The controls at the back of a robot need a panel behind an opening in its rear cover. The opening is about 225 × 60 mm and centred 70 mm above the chassis plate that the panel stands on. Five devices with 22 mm necks go in one row: an emergency stop with a 40 mm head, a reset button with a 26 mm rim, a key switch and a charging socket with 28 mm rims, and an isolator with a body 48 mm wide. The last three have a lug that must stop them turning. A slap on the stop can reach 200 N. The chassis has one M5 thread at each side, at x = ±119 mm and 18 mm in from the panel's outer face, and a 70 mm wide cable notch in the middle. 100 robots are built each year.

I bend the panel from 3 mm 5052: an upright of 256 × 110 mm that overlaps the opening on all sides, and a 34 mm foot. It is painted black, since it shows.

The five holes are standard 22.3 mm ones, all with a 3.2 mm key recess at the top, so each lug finds its place. They stand 38 to 50 mm apart, and the stop button and the isolator take the two ends, where their size fits best.

A notch 80 mm wide and 22 mm high goes through the foot and the lower edge, and clears the cables. It leaves two legs of 88 mm. The stop button stands over one of them, so I let that leg take the whole slap. With only the screw 9 mm from the leg's end, the load would spread over only about 30 mm of the bend: 200 N × 70 mm over 30 × 3 mm gives about 310 MPa, above the roughly 190 MPa at which the sheet yields. So this leg has a second 6 mm hole, 65 mm from the panel's middle and 18 mm in from its outer face. About 70 mm of the bend then works, which brings the stress down to 133 MPa. The chassis has no thread there yet, so I ask its designer for one more M5 thread under this hole, at x = +65 mm on the robot.

Holes of 6 mm give the M5 screws some play.

CAD program (build123d, mm):

```python
"""Rear panel, drawn turned half round from the robot's axes: PANEL_X and PANEL_SCREWS are places on the robot, and x changes sign here."""

import math
from build123d import *

def mirrored(points):
    """The points and their images across the robot's centre line."""
    return [(s * x, y) for x, y in points for s in ((1, -1) if x else (1,))]


CLEAR = {3: 3.4, 4: 4.5, 5: 5.5, 6: 6.6}
LENGTH = 650
RECESS_Z = 202
PANEL_RECESS = (230, 66, 29)  # only the stop button's head stands out of it
SHEET_T, BEND_R = 3, 4
CHASSIS_Z, CHASSIS_T = 124, 8
CHASSIS_TOP = CHASSIS_Z + CHASSIS_T
PANEL = (256, 110, 34)
PANEL_Y = LENGTH / 2 - PANEL_RECESS[2] - 1
PANEL_NOTCH = (80, 22)
PANEL_SCREWS = mirrored([(119, 277)]) + [(65, 277)]  # the third helps hold the leg under the stop button
PANEL_HOLE, PANEL_KEYWAY = 22.3, (3.2, 24.1)  # IEC 60947-5-1 panel hole with its key recess
PANEL_X = {"Stop button": 88, "Reset button": 42, "Brake release": 4, "Charge socket": -34, "Isolator": -84}
CENTRE = ((0, 0),)
LOW = (Align.CENTER, Align.CENTER, Align.MIN)


def disc(d, z0, z1, at=CENTRE, mode=Mode.ADD):
    with Locations(*[(x, y, z0) for x, y in at]):
        Cylinder(d / 2, z1 - z0, align=LOW, mode=mode)


def bore(d, z0, z1, at=CENTRE):
    disc(d, z0, z1, at, Mode.SUBTRACT)


def block(dx, dy, z0, z1, at=CENTRE, r=0, mode=Mode.ADD):
    with BuildSketch(Plane.XY.offset(z0)) as plan:
        with Locations(*at):
            RectangleRounded(dx, dy, r) if r else Rectangle(dx, dy)
    extrude(plan.sketch, z1 - z0, mode=mode)


def pocket(dx, dy, z0, z1, at=CENTRE, r=0):
    block(dx, dy, z0, z1, at, r, Mode.SUBTRACT)


def peg(d, start, way, length, mode=Mode.ADD):
    """A cylinder that lies in any direction."""
    with Locations(Plane(start, z_dir=way)):
        Cylinder(d / 2, length, align=LOW, mode=mode)


def bent(plane, middle):
    """The section of a sheet bent square at the corners of its middle line."""
    points = [Vector(*p) for p in middle]
    lefts = [(b - a).normalized().rotate(Axis.Z, 90) * SHEET_T / 2 for a, b in zip(points, points[1:])]
    steps = [lefts[0], *(a + b for a, b in zip(lefts, lefts[1:])), lefts[-1]]
    with BuildSketch(plane) as section:
        Polygon(*[p - s for p, s in zip(points, steps)], *[p + s for p, s in zip(points, steps)][::-1], align=None)
        for p, s, a, b in zip(points[1:], steps[1:], lefts, lefts[1:]):
            inward = s * math.copysign(1, a.cross(b).Z)
            fillet(section.vertices().sort_by_distance(p + inward)[0], BEND_R)
            fillet(section.vertices().sort_by_distance(p - inward)[0], BEND_R + SHEET_T)
    return section.sketch


def shifted(points, by, turn=0):
    c, s = round(math.cos(math.radians(turn)), 12), round(math.sin(math.radians(turn)), 12)
    return [(by[0] + x * c - y * s, by[1] + x * s + y * c) for x, y in points]


def standing_bracket(width, height, foot):
    """An angle of sheet: its upright's outer face is y = 0, and its foot reaches toward +y."""
    extrude(bent(Plane.YZ, [(SHEET_T / 2, height), (SHEET_T / 2, SHEET_T / 2), (foot, SHEET_T / 2)]), width / 2, both=True)


hole_z = RECESS_Z - CHASSIS_TOP
with BuildPart() as panel:
    standing_bracket(*PANEL)
    pocket(PANEL_NOTCH[0], 2 * PANEL[2], 0, PANEL_NOTCH[1])
    for x in PANEL_X.values():
        peg(PANEL_HOLE, (-x, 0, hole_z), (0, 1, 0), SHEET_T, Mode.SUBTRACT)
        pocket(PANEL_KEYWAY[0], 2 * SHEET_T, hole_z, hole_z + PANEL_KEYWAY[1] - PANEL_HOLE / 2, [(-x, 0)])
    bore(CLEAR[5] + 0.5, 0, SHEET_T, shifted(PANEL_SCREWS, (0, PANEL_Y), 180))

result = panel.part
```
